Close the neck of a 232 bar diving valve and hold its turning stem. Heights are from the neck's top face, up positive.
- Neck: 25.5 mm across; an 18.7 H8 bore to -3.6 mm with a 1 mm lead-in; then M18 x 1 to -13.1 mm. Seal with a 16 x 1.5 O-ring.
- Stem: 7.92 mm, with a 13.3 mm collar from -11 to -8.5 mm. Above the collar is a PTFE washer, 13.4 x 1 mm, which takes 1.14 kN and must not creep away.
- Stem seal: an 8 x 1.5 O-ring with a 1.2 mm PTFE packing ring outside it.
- The valve's carrier, 16 mm across, rises against the bonnet at -11.5 mm, driven by up to 5 N m. This must not unscrew it.
- A washer 16 mm across, under the handwheel, rests at +9 mm.
- The handwheel's skirt turns outside, 27 mm bore at its narrowest.
- 19 mm socket; salt water outside; 348 bar proof.

Gas at proof pushes with 34.8 × 275 mm² = 9.6 kN. At 45 N m the M18 thread clamps with at least 12.5 kN, so the 25 mm flange stays seated metal to metal and a hard opening cannot loosen it. The flange is 4 mm thick and clears the skirt.

The outer O-ring sits in the thread's relief, 16.4 mm across, for 23% squeeze. An 18.6 mm register above it holds it below the lead-in.

Inside, a 13.5 mm recess shuts the PTFE washer in on all sides, so it cannot flow. The stem's gland is a closed groove, 10.3 mm across and 3.5 mm wide, which squeezes the ring by 21% and has room for the packing. It lies well above the recess, so solid brass backs the washer.

Brass C360 bar is turned with thread, flange, gland and bore in one chucking, which keeps the seals concentric. A 5 mm high hexagon is then milled and the piece is chromed.

CAD program (CadQuery, mm):

```python
"""Bonnet. z = 0 is the face of the flange that seats on the neck.

Heights named _Z count from the axis of the valve's body, 34 mm lower.
"""

import math

import cadquery as cq

EDGE, SEAL_EDGE = 0.4, 0.15  # broken edges; the finer one at O-ring grooves
PITCH, THREAD_LEAD = 1, 0.7  # every fine thread, and the chamfer that starts it
NECK_Z = 34
SEAT_Z = 7
BONNET_THREAD = 18
SEAL_BORE_DEPTH = 3.6
TURNS = 2.5  # from shut to open, which lifts the carrier 2.5 mm
CARRIER_LENGTH = 12.5
SEAT_PROUD = 0.5  # how far the carrier's soft seat stands out below it
CARRIER_Z = SEAT_Z + SEAT_PROUD
BONNET_Z = CARRIER_Z + CARRIER_LENGTH + TURNS * PITCH
BONNET_NECK_D, FLANGE_D, FLANGE_THICK = 16.4, 25, 4
REGISTER_D, REGISTER_LENGTH = 18.6, 1.4  # under the flange; keeps the O-ring below the lead-in
BONNET_AF, BONNET_HEAD_D, BONNET_HEX = 19, 22, 5
STEM_BORE, RECESS_D, RECESS_DEPTH = 8, 13.5, 4
GLAND_D, GLAND_WIDTH, GLAND_Z = 10.3, 3.5, 34.5  # a closed groove in the bore


def rim(body, d, z):
    """The round edges of diameter d at height z."""
    return [e for e in body.edges("%CIRCLE").vals() if abs(2 * e.radius() - d) < 0.001 and abs(e.Center().z - z) < 0.001]


bottom, gland, top = BONNET_Z - NECK_Z, GLAND_Z - NECK_Z, FLANGE_THICK + BONNET_HEX
bonnet = (
    cq.Workplane("XZ")
    .polyline([
        (STEM_BORE / 2, bottom), (BONNET_THREAD / 2, bottom), (BONNET_THREAD / 2, -SEAL_BORE_DEPTH),
        (BONNET_NECK_D / 2, -SEAL_BORE_DEPTH), (BONNET_NECK_D / 2, -REGISTER_LENGTH), (REGISTER_D / 2, -REGISTER_LENGTH),
        (REGISTER_D / 2, 0), (FLANGE_D / 2, 0), (FLANGE_D / 2, FLANGE_THICK),
        (BONNET_HEAD_D / 2, FLANGE_THICK), (BONNET_HEAD_D / 2, top), (STEM_BORE / 2, top),
    ])
    .close()
    .revolve(360, (0, 0, 0), (0, 1, 0))
    .cut(cq.Workplane("XY", origin=(0, 0, bottom)).circle(RECESS_D / 2).extrude(RECESS_DEPTH))
    .cut(cq.Workplane("XY", origin=(0, 0, gland)).circle(GLAND_D / 2).extrude(GLAND_WIDTH))
)
bonnet = bonnet.newObject(rim(bonnet, BONNET_THREAD, bottom) + rim(bonnet, BONNET_HEAD_D, top)).chamfer(THREAD_LEAD)
bonnet = bonnet.newObject(rim(bonnet, STEM_BORE, bottom + RECESS_DEPTH)).chamfer(EDGE / 2)
bonnet = bonnet.newObject(
    rim(bonnet, STEM_BORE, gland) + rim(bonnet, STEM_BORE, gland + GLAND_WIDTH) + rim(bonnet, REGISTER_D, -REGISTER_LENGTH)
).chamfer(SEAL_EDGE)

around_hex = (
    cq.Workplane("XY", origin=(0, 0, FLANGE_THICK))
    .circle(FLANGE_D)
    .polygon(6, BONNET_AF / math.cos(math.pi / 6))
    .extrude(BONNET_HEX)
)

result = bonnet.cut(around_hex)
```
